Beside each drive wheel of an indoor robot, the end of the plastic skirt and the raw edge of the deck need a facing that takes scuffs and grit. With the origin on the floor at the robot's centre, x along it and y outward, the tyre reaches x 65 and spans y 165 to 213; the skirt offers a flat seat at y 213, from x 110 to 131 and z 38 to 57, with pilot holes for 2.2 mm tapping screws at x 116, z 43 and 52. The deck's edge stands at x 107.6, from z 68 to 76 and outward from y 138; a shell panel begins above z 57, its inner face at y 211.5, and the outside surface is y 215. Two per robot make 1,000 a year.

Two faces at a right angle need covering, so the piece is 2 mm DC01 sheet with a single bend: thin enough to lie flush, and harder to scuff than the plastic behind it.

The outer leg lies on the skirt's seat, and 213 + 2 brings it level with the outside at 215. It is 26 mm long and stops at z 56.4, at least 0.6 mm below the shell panel. Two 2.5 mm holes take the tapping screws.

The inner leg lines the arch from y 143 outward, at x 105 to 107, 40 mm clear of the tyre. It rises to z 76 and so hides nearly all of the deck's edge. That edge stands 0.6 mm behind and backs the sheet when something strikes it. Above the skirt this leg ends at y 208, 3.5 mm short of the shell panel.

The part in build123d (millimetres):

```python
"""Arch cheek A."""

from build123d import *

SIZE = 430
HALF = SIZE / 2
SEAM = 0.6
BASE_TOP = 76
NOTCH_X, NOTCH_Y, CHEEK_T = 105, 138, 2  # wheel notch, and the cheeks that line it
CHEEK_END = NOTCH_Y + 5
WALL = 3.5
SKIRT_Z = 38
SILL_Z = 57
GLOW_X = 131
CHEEK_SCREW_X = 116
CHEEK_SCREW_Z = (43, 52)


def block(x0, x1, y0, y1, z0, z1, mode=Mode.ADD):
    """A box between its faces."""
    with Locations(((x0 + x1) / 2, (y0 + y1) / 2, (z0 + z1) / 2)):
        Box(abs(x1 - x0), abs(y1 - y0), abs(z1 - z0), mode=mode)


def bent_strip(plane, points, thickness):
    """The section of a bent sheet along its middle line; each corner has an inner radius of one thickness."""
    with BuildSketch(plane) as sketch:
        with BuildLine():
            FilletPolyline(*points, radius=1.5 * thickness)
            offset(amount=thickness / 2, kind=Kind.INTERSECTION)
        make_face()
        for end, before in ((points[0], points[1]), (points[-1], points[-2])):  # square ends
            way = (Vector(end) - Vector(before)).normalized()
            with Locations(Vector(end) + way * thickness):
                Rectangle(2 * thickness, 2 * thickness, mode=Mode.SUBTRACT)
    return sketch.sketch


x, y = NOTCH_X + CHEEK_T / 2, HALF - CHEEK_T / 2
with BuildPart() as cheek:
    extrude(bent_strip(Plane.XY.offset(SKIRT_Z), [(x, CHEEK_END), (x, y), (GLOW_X, y)], CHEEK_T), amount=SILL_Z - SEAM - SKIRT_Z, dir=(0, 0, 1))
    block(NOTCH_X, NOTCH_X + CHEEK_T, CHEEK_END, HALF - 2 * WALL, SKIRT_Z, BASE_TOP)  # the deck's edge backs it
    with BuildSketch(Plane.XZ.offset(-HALF)):
        with Locations(*[(CHEEK_SCREW_X, z) for z in CHEEK_SCREW_Z]):
            Circle(1.25)
    extrude(amount=CHEEK_T, mode=Mode.SUBTRACT)

result = cheek.part
```
